Fourteen arc magnets, 30 mm long with an outer radius of 23.45 mm, need a rotating shell that holds them and closes their magnetic circuit. At one end the shell fits an aluminium spigot 47.05 mm in diameter and 6 mm long, up to its shoulder, which is the datum. The magnets lie from 4.5 to 34.5 mm from there, their ends between fingers that form the last 1.5 mm of the spigot. A fixed base, 50 mm across, begins at 40.7 mm and must not be touched. About 0.08 mWb passes round the shell between neighbouring magnets. At 8,880 rpm each magnet presses outward with 84 N, and the joint passes 1.9 N·m. The motor may be 55 mm across, works outdoors in dry weather, and is made 5,000 times a year.

The shell is part of the magnetic circuit, so it has to be steel. S235 tube is cheap, carries flux well and needs little turning. It is bored and turned in one chucking, so that bore and outside run true, and coated black outside against rust.

Flux sets the wall: 0.08 mWb through 1.5 × 30 mm² is 1.8 T, close to saturation. Strength asks far less, as the magnets' pull gives a hoop stress of only about 4 MPa. With a 47 mm bore, the outside comes to 50 mm.

The bore is 0.05 mm smaller than the spigot, for a press fit, and leaves 0.05 mm for glue behind the magnets. A slender lead-in, 0.5 mm deep over 1 mm of length, starts the press at the cap end. The length of 40 mm leaves 0.7 mm of running gap to the base.

The model, in CadQuery:

```python
"""Can. z = 0 is the open end, next to the base; the spigot's shoulder is at z = 40."""

import cadquery as cq

MOTOR_R = 25
EDGE = 0.3  # edge break and lead-in
LEAD_IN = 0.5
CAN_L = 40
CAN_BORE = 47
CAN_EDGE = 0.1

bore_r = CAN_BORE / 2
can = (
    cq.Workplane("XZ")
    .polyline([
        (bore_r + EDGE, 0), (MOTOR_R - CAN_EDGE, 0), (MOTOR_R, CAN_EDGE), (MOTOR_R, CAN_L - CAN_EDGE), (MOTOR_R - CAN_EDGE, CAN_L),
        (bore_r + LEAD_IN, CAN_L), (bore_r, CAN_L - 2 * LEAD_IN), (bore_r, EDGE),
    ])
    .close()
    .revolve(360, (0, 0, 0), (0, 1, 0))
)

result = can
```
